A pillow block stands on a box tube, 80 mm high and 50 mm wide with 3 mm walls, and is held by two M12 screws that pass right down through the tube to a nut underneath. Tightened, each screw pulls 15 kN, which would dish the tube's walls. I need the piece that goes round the screw and takes that force from the top face to the bottom face.

The holes in the block's foot are 17 mm across. The nut below is 18 mm across flats and has no washer. The hole in the tube will be drilled to suit your part. It stays in the tube for good, and the tube is painted afterwards. There are four in each machine, so 80 a year.

This is a plain length of tube in S235, 20 mm outside with a 3 mm wall, sawn to 80 mm so that it ends flush with both faces of the box tube. It is welded in and painted with it.

The 14 mm bore clears an M12 screw by 1 mm all round. The section is 160 mm², so 15 kN gives 94 MPa.

The ends decide the outside diameter. The block's 17 mm hole leaves only the ring from 17 to 20 mm to bear on, 87 mm², which makes 172 MPa. A tube of 17 mm or less would slip up into that hole. The 172 MPa stays below the 235 MPa yield, but the screw mustn't be tightened to its own full strength.

Under the bare nut it doesn't hold. The nut's edge is chamfered, so its face may be only 16.6 mm across, and the ring from 14 to 16.6 mm, 62 mm², takes 240 MPa. The sleeve's end could bed in there and the screw lose some of its pull. Each nut needs a plain M12 washer, 24 mm across, before it is tightened: that covers the sleeve's whole end and brings it back to 94 MPa. The weld round the sleeve must be ground flush at both ends first, or the washer and the block's foot would stand on its bead.

CAD program (CadQuery, mm):

```python
"""Bearer sleeve."""

import cadquery as cq

BEARER = (80, 50, 3)
CRUSH = {6: (12, 2.5), 8: (14, 2.5), 10: (16, 2.5), 12: (20, 3)}  # sleeves welded in where a bolt would crush a tube: diameter, wall


def pipe(d, wall, length):
    return cq.Workplane("XY").circle(d / 2).circle(d / 2 - wall).extrude(length)


result = pipe(*CRUSH[12], BEARER[0])
```
